- Shell of a motor starter on an overhead busway. Indoors, dry; 1,500 a year.
- Datum: lower left corner of the cover's front; x right, y back, z up, in mm.
- Cover: inner faces at x 1.5, y 1.5, z 1.5 and 223.5. It swings on 7.85 mm pins at x 536, y 11, top and bottom.
- Flanged end walls at x 2 and 526.
- Rail face at y 158; clamps need the last 16 mm before it.
- Through the back (x, z): insulator towers 38 wide, 28 high at 66, 130; 114, 110; 162, 90. Earth finger 20 x 1.5 at 96, 214.75.
- M4 studs in the back: x 34 and 194 at z 78 and 142; x 45, 267 and 489 at z 13.5.
- Top wall (x, y): M5 screws at 37, 107; 217, 112; 96, 128; 107, 101; 111, 76. The third holds the earth finger on a spacer 15 across and 6 long, the fourth the earth lead to the mounting pan. 3/4 inch conduit at 471, 45.

Back, top and bottom can be one sheet, because separate end walls close the ends. The shell is therefore a U of 1.5 mm DC01 steel, 524 x 221 x 139 mm, with two bends of 2 mm inner radius. It is punched on a turret, which also presses the shallow forms in the top wall, then bent, and painted after the ends are welded in. Mask a 16 mm disc on the inner face round each of the M5 holes at 96, 128 and 107, 101: the earth finger's spacer and the earth lead's ring bear there, and paint under them can leave box and motor without earth. Plug the hinge holes too, as 0.07 mm of paint a side would leave the pins only 0.01 mm of their 0.15 mm play. Press in the M4 studs before painting, as it would close their 4 mm holes to 3.86 mm, and cap their threads.

The height leaves 0.5 mm to the cover's lip above and below. Top and bottom walls run on 18 mm past the right end as round-ended lugs with 8 mm holes, so the hinge needs no brackets.

The tower windows are 39 x 29 mm. That leaves 0.5 mm round each tower and 9 mm of sheet between windows. The earth finger gets a 20.6 x 3 mm slot, and the conduit a 28.2 mm hole in a pressed ring. One M5 hole lies in a dimple 2 mm deep.

The model, in CadQuery:

```python
"""Box."""

import cadquery as cq

SKIN = 1.5
BEND_R = 2
M5_CLEAR = 5.5
LEFT, RIGHT, BOTTOM, TOP, FRONT, BACK = 2, 526, 2, 223, 3, 142  # faces of the box
HINGE = (536, 11)
HINGE_D = 8
RIB_AT, RIB_TOP, RIB_H = (58, 65), (9, 55, 4), 2.5  # on the top wall
DIMPLE_AT, DIMPLE_D, DIMPLE_H = (107, 101), 28, 2
CONDUIT_AT, CONDUIT_D, CONDUIT_RING = (471, 45), 28.2, 33  # for 3/4 inch conduit
KNOCK = 1
PAN_SCREWS = [(37, 107), (217, 112)]
PAN_STUDS = [(x, 13.5) for x in (45, 267, 489)]
FINGER_AT, FINGER_W, FINGER_T, SPACER = (96, 128), 20, 1.5, (15, 5.3, 6)  # earth finger
CLIP_AT = (111, 76)
JAW_AT, JAWS = (108, 110), [(20 * i, -48 * i) for i in (1, 0, -1)]  # staggered along the bars
JAW_TOWER = (28, 38)
JAW_TOWER_Y = 6
JAW_STUDS = [(x, y + JAW_TOWER_Y) for x in (-32, 32) for y in (-80, 80)]


def shifted(points, by):
    return [(x + by[0], y + by[1]) for x, y in points]


def on_back(points):
    return [(JAW_AT[0] + y, JAW_AT[1] + x) for x, y in points]


BACK_STUDS = on_back(JAW_STUDS)
JAW_WINDOWS = on_back(shifted(JAWS, (0, JAW_TOWER_Y)))
JAW_WINDOW = (JAW_TOWER[1] + 1, JAW_TOWER[0] + 1)
FINGER_Z = TOP - SKIN - SPACER[2] - FINGER_T / 2
FINGER_WINDOW_AT, FINGER_WINDOW = (FINGER_AT[0], FINGER_Z), (FINGER_W + 0.6, 3)


def block(front, back, bottom, top, radius):
    """A block as long as the box, with its two rear edges rounded."""
    return (
        cq.Workplane("XY", origin=(LEFT, front, bottom))
        .box(RIGHT - LEFT, back - front, top - bottom, centered=False)
        .edges("|X and >Y")
        .fillet(radius)
    )


def emboss(body, at, top, h):
    """A rib pressed into the top wall, with walls at 45 degrees."""
    foot = cq.Workplane("XY", origin=(*at, TOP - SKIN - h))
    if isinstance(top, tuple):
        punch = (
            foot.rect(top[0] + 2 * h, top[1] + 2 * h)
            .extrude(h + SKIN)
            .edges("|Z")
            .fillet(top[2] + h)
        )
    else:
        punch = foot.circle(top / 2 + h).extrude(h + SKIN)
    punch = punch.faces("<Z").edges().chamfer(h)
    return body.union(punch).cut(punch.translate((0, 0, SKIN)))


box = block(FRONT, BACK, BOTTOM, TOP, BEND_R + SKIN).cut(
    block(FRONT, BACK - SKIN, BOTTOM + SKIN, TOP - SKIN, BEND_R)
)

# hinge lugs
lug_w = 2 * (HINGE[1] - FRONT)
lug_run = HINGE[0] - (RIGHT - 10)
for z in (BOTTOM, TOP - SKIN):
    lug = (
        cq.Workplane("XY", origin=(0, 0, z))
        .moveTo(HINGE[0] - lug_run / 2, HINGE[1])
        .slot2D(lug_run + lug_w, lug_w)
        .moveTo(*HINGE)
        .circle(HINGE_D / 2)
        .extrude(SKIN)
    )
    box = box.union(lug)

box = emboss(box, RIB_AT, RIB_TOP, RIB_H)
box = emboss(box, DIMPLE_AT, DIMPLE_D, DIMPLE_H)
box = emboss(box, CONDUIT_AT, CONDUIT_RING, KNOCK)

for d, places in ((M5_CLEAR, [*PAN_SCREWS, FINGER_AT, DIMPLE_AT, CLIP_AT]), (CONDUIT_D, [CONDUIT_AT])):
    bores = cq.Workplane("XY", origin=(0, 0, TOP)).pushPoints(places).circle(d / 2).extrude(-5)
    box = box.cut(bores)

back = cq.Workplane("XZ", origin=(0, BACK, 0))
box = (
    box.cut(back.pushPoints([*BACK_STUDS, *PAN_STUDS]).circle(2).extrude(SKIN))  # for M4 clinch studs
    .cut(back.pushPoints(JAW_WINDOWS).rect(*JAW_WINDOW).extrude(SKIN))
    .cut(back.pushPoints([FINGER_WINDOW_AT]).rect(*FINGER_WINDOW).extrude(SKIN))
)

result = box
```
